- Seals a small loudspeaker to the sound opening of a robot's face, so that sound goes out and not into the head, where it could reach the microphones.
- Datum: middle of the loudspeaker's front, x across, y up.
- Loudspeaker: closed box with a flat front of 60 x 20 mm, corners rounded to 2. Its sounding area is 50 x 10, centred at y +2.5.
- Opposite it, 2 mm away, is the flat back of a plastic wall with an opening of 48 x 9, centred at y +3.1 on that back, since it slants up toward the loudspeaker.
- It is fitted to the loudspeaker first, and must stay there while the wall is put on.
- No load but its own squeeze. Indoor air.
- Two for each robot: 4,000 a year.

A 2 mm gap between two flat faces has to be closed without pushing the loudspeaker about. Closed-cell foam blocks air even when lightly squeezed, and an adhesive back keeps it on the loudspeaker during assembly. It is cut from sheet on a steel-rule die.

I take 3 mm foam, which the wall squeezes to 2. A third of its thickness takes up the tolerances of both faces.

The outline is the loudspeaker's front, 60 x 20 mm. The window is 50 x 10 mm at y +2.5, so the foam stays off the sounding area. At the ends and below it stands about 1 mm back from the edge of the wall's opening, out of sight; above, it reaches 0.1 mm into the opening, too little to hinder the sound. The window leaves 5 mm of foam at the ends and 7.5 mm below. Above the window only 2.5 mm is left, 2.4 mm of it on the wall, the narrowest part of the seal, so the gasket must be stuck on square.

CAD program (CadQuery, mm):

```python
"""Speaker gasket. Seals a loudspeaker to its opening in the front shell."""

import cadquery as cq

SPEAKER_V = -85.5
GRILLE_V = -83
GRILLE_WIDE = 48
GRILLE_HIGH = 9
SPEAKER = (60, 20, 20)
GASKET, GASKET_WINDOW = 3, (GRILLE_WIDE + 2, GRILLE_HIGH + 1)  # the front shell squeezes it to 2

window = (
    cq.Workplane("XY")
    .center(0, GRILLE_V - SPEAKER_V)
    .rect(*GASKET_WINDOW)
    .extrude(GASKET)
    .edges("|Z")
    .fillet(3)
)

gasket = (
    cq.Workplane("XY")
    .rect(*SPEAKER[:2])
    .extrude(GASKET)
    .edges("|Z")
    .fillet(2)
    .cut(window)
)

result = gasket
```
